This lid closes a quadcopter's slide-in battery pack and gives the fingers a hold. x from the centre line, y rearward, z from the ground; mm.

- Case below: rim at z = 31.4, outline x = ±16.5 from y = -11 to a rounded tail at y = 67, walls 1.1. The lid is glued to the rim.
- Ribs in the craft pass over the pack at z = 32.7.
- At the tail the craft's opening, 33.4 wide, reaches up to z = 35. The pack should fill it.
- A latch tongue in the case's floor bends up from y = 42 to its tip at y = 57.8; its top face rests at z = 21.3. It must never touch the cell, whose underside is at z = 22.3 and which ends at y = 52.
- The thumb presses the latch from below at y = 52 to 58 while the forefinger of the same hand pulls the pack out.
- Room behind the tail: 10.
- 100,000 a year.

Only 1.3 mm is free between the case's rim and the ribs above, so the lid is a plate 1.1 mm thick, which leaves 0.2 mm for sliding. At the tail a curved wall rises from it to z = 34.8 and closes the opening.

For the forefinger, a lip 18 mm wide stands out 6.5 mm behind the tail, above the thumb. It is cupped, 1.9 mm deep, so the fingertip pulls on an edge and does not rely on friction.

A thumb can press harder than the latch needs, so a post under the lid ends at z = 22.4, over the tongue's end. The tongue stops there after 4.3 degrees. At the cell's end its top face is then at 21.3 + 10 x 0.075 = 22.05, 0.25 mm below the cell.

Shallow ribs drop inside the case's walls with 0.08 mm to spare and locate the lid. ABS, injection moulded, parted at the lid's underside.

The part in build123d (millimetres):

```python
"""Battery lid."""

import functools
import math
from build123d import *

WALL, THIN_WALL, RIB = 1.2, 1.1, 1.0  # shells; arms and battery; ribs
DRAFT, RIB_DRAFT = 1.0, 0.6
PLAY = 0.2  # between mouldings that move
SPLIT = 35  # the shells meet here
SHOULDER_Y, SHOULDER_R, NOSE_R = -35, 50, 1.6
WAIST = (SPLIT, 23.5, -64.5, 16.7, 67.5, 21)
TUB = [WAIST, (29, 23, -64.3, 15.6, 66.6, 20.6), (23, 21.7, -64.1, 13.6, 64.4, 19), (18, 19, -63.9, 11, 60.5, 16)]
BELLY = 18.5
CHIN = [(-70, 24.6), (-59, 20.1), (-44, BELLY)]  # (y, z): the belly rises to the nose
FLOOR = BELLY + WALL
CASE_HALF, CASE_FRONT, CASE_BOTTOM, CASE_RIM, CASE_CHAMFER = 16.5, -11, FLOOR + 0.1, 31.4, 1.2
CASE_TOP = CASE_RIM + THIN_WALL
CELL_LENGTH = 50
CELL_FRONT = 2
LATCH_ROOT = 42
LATCH_THICKNESS = 1.5
LATCH_BEND = 4.3
LATCH_STOP_Y = 57
THUMB_HALF = 3.5
PULL_HALF, PULL_END, PULL_TOP, PULL_R = 9, 73.5, 34.4, 3


def slope(degrees):
    return math.tan(math.radians(degrees))


def rib_plan(xs, ys, z, more=0.0):
    with BuildSketch(Plane.XY.offset(z)) as plan:
        with Locations((sum(xs) / 2, sum(ys) / 2)):
            Rectangle(abs(xs[1] - xs[0]) + 2 * more, abs(ys[1] - ys[0]) + 2 * more)
    return plan.sketch


def rib(xs, ys, tip, root, draft=RIB_DRAFT, mode=Mode.ADD):
    """A rib or pocket that spans xs and ys at the height tip, and is wider by its draft at the height root."""
    return loft([rib_plan(xs, ys, tip), rib_plan(xs, ys, root, abs(root - tip) * slope(draft))], ruled=True, mode=mode)


def block(xs, ys, zs, mode=Mode.ADD):
    with Locations((sum(xs) / 2, sum(ys) / 2, sum(zs) / 2)):
        return Box(abs(xs[1] - xs[0]), abs(ys[1] - ys[0]), abs(zs[1] - zs[0]), mode=mode)


def walled(rows, wall, signs):
    """Rows whose sizes are moved inward by wall, square to the surface. signs: +1 where a size shrinks, -1 where it grows, 0 where it stays."""
    out = []
    for k, row in enumerate(rows):
        before, after = rows[max(k - 1, 0)], rows[min(k + 1, len(rows) - 1)]
        lean = [math.hypot(1, (b - a) / (after[0] - before[0])) for a, b in zip(before, after)]
        out.append([row[0], *(v - sign * wall * f for v, sign, f in zip(row[1:], signs, lean[1:]))])
    return out


def hull_plan(z, half, nose, nose_half, tail, tail_r):
    with BuildSketch(Plane.XY.offset(z)) as plan:
        with BuildLine():
            corners = [(-nose_half, nose), (nose_half, nose), (half, SHOULDER_Y), (half, tail), (-half, tail), (-half, SHOULDER_Y)]
            FilletPolyline(*corners, radius=[NOSE_R, NOSE_R, SHOULDER_R, tail_r, tail_r, SHOULDER_R], close=True)
        make_face()
    return plan.sketch


def hull_plans(rows, wall, past):
    """The hull's outlines, wall inside the skin; a room reaches past the split."""
    rows = walled(rows, wall, (1, -1, 1, 1, 1))
    rows[0][0] += past if wall else 0
    return [hull_plan(*row) for row in rows]


@functools.cache
def tub(wall=0.0):
    """The body below the split."""
    chin = [(y, z + wall) for y, z in CHIN]
    with BuildPart() as body:
        loft(hull_plans(TUB, wall, 0.5))
        with BuildSketch(Plane.YZ):
            with BuildLine():
                Spline(*chin, tangents=[(1, -0.5), (1, 0)])
                Polyline(chin[-1], (80, BELLY + wall), (80, 40), (chin[0][0], 40), chin[0])
            make_face()
        extrude(amount=40, both=True, mode=Mode.INTERSECT)
    return body.part


def case_plan(z, inset, set_back=0.0):
    """The battery's outline, with the corners of its nose chamfered."""
    half, front, corner = CASE_HALF - inset, CASE_FRONT + inset + set_back, CASE_CHAMFER - 2 * inset * slope(22.5) / math.sqrt(2)
    with BuildSketch(Plane.XY.offset(z)) as plan:
        Polygon((corner - half, front), (half - corner, front), (half, front + corner), (half, 75), (-half, 75), (-half, front + corner), align=None)
    return plan.sketch


@functools.cache
def case_body(wall=0.0):
    """The battery's case; its nose is chamfered to find the bay, and its end is flush with the tail."""
    lean, chin = (CASE_RIM - CASE_BOTTOM) * slope(RIB_DRAFT), CASE_CHAMFER - wall / 2
    with BuildPart() as body:
        loft([case_plan(CASE_BOTTOM + wall, wall + lean + 0.01, chin), case_plan(CASE_BOTTOM + wall + chin, wall + lean - 0.01), case_plan(CASE_RIM + wall / 2, wall)], ruled=True)
        add(tub(wall), mode=Mode.INTERSECT)
    return body.part


def pull_plan(z, inset, front):
    with BuildSketch(Plane.XY.offset(z)) as plan:
        with Locations((0, front)):
            Rectangle(2 * (PULL_HALF - inset), PULL_END - inset - front, align=(Align.CENTER, Align.MIN))
        fillet(plan.vertices().group_by(Axis.Y)[-1], PULL_R - inset)
    return plan.sketch


@functools.cache
def make_battery_lid():
    with BuildPart() as lip:  # fills the top of the opening in the tail
        rib((-CASE_HALF + 0.3, CASE_HALF - 0.3), (50, 75), SPLIT - PLAY, CASE_TOP - 0.5, DRAFT)
        outline, lean = case_body().faces().sort_by(Axis.Z)[-1], slope(DRAFT)
        extrude(outline, 5, dir=(0, -lean, 1), mode=Mode.INTERSECT)
        extrude(Pos(0, -1.8) * outline, 5, dir=(0, lean, 1), mode=Mode.SUBTRACT)
    with BuildPart() as pull:  # a cupped lip for the forefinger, over the thumb on the latch
        tail, grown = outline.bounding_box().max.Y, (PULL_TOP - CASE_RIM) * lean
        loft([pull_plan(CASE_RIM, 0, tail - 1.6), pull_plan(PULL_TOP, grown, tail - 1.6 + grown)], ruled=True)
        loft([pull_plan(CASE_TOP, WALL + 0.1, tail + 0.3), pull_plan(PULL_TOP, WALL + 0.1 - grown, tail + 0.3 - grown)], ruled=True, mode=Mode.SUBTRACT)
    with BuildPart() as lid:
        extrude(outline, 2, dir=(0, -lean, 1))
        loft([case_plan(CASE_RIM - 0.1, 0.025), case_plan(CASE_TOP - 0.5, 0.04), case_plan(CASE_TOP, 0.05, CASE_CHAMFER)], ruled=True, mode=Mode.INTERSECT)
        add([lip.part, pull.part])
        stop = CASE_BOTTOM + LATCH_THICKNESS + (LATCH_STOP_Y - LATCH_ROOT) * slope(LATCH_BEND)
        rib((-THUMB_HALF, THUMB_HALF), (LATCH_STOP_Y - RIB, LATCH_STOP_Y), stop, CASE_RIM)  # stops the latch short of the cell
        inside = CASE_HALF - THIN_WALL - 0.08
        for side in (1, -1):  # ribs that locate it in the case
            block((side * inside, side * (inside - RIB)), (CELL_FRONT + 1, CELL_FRONT + CELL_LENGTH - 1), (CASE_RIM - 0.45, CASE_RIM))
            block((side * 6, side * 10.5), (CASE_FRONT + THIN_WALL + 0.08, CASE_FRONT + THIN_WALL + 0.08 + RIB), (CASE_RIM - 1.5, CASE_RIM))
    return lid.part


result = make_battery_lid()
```
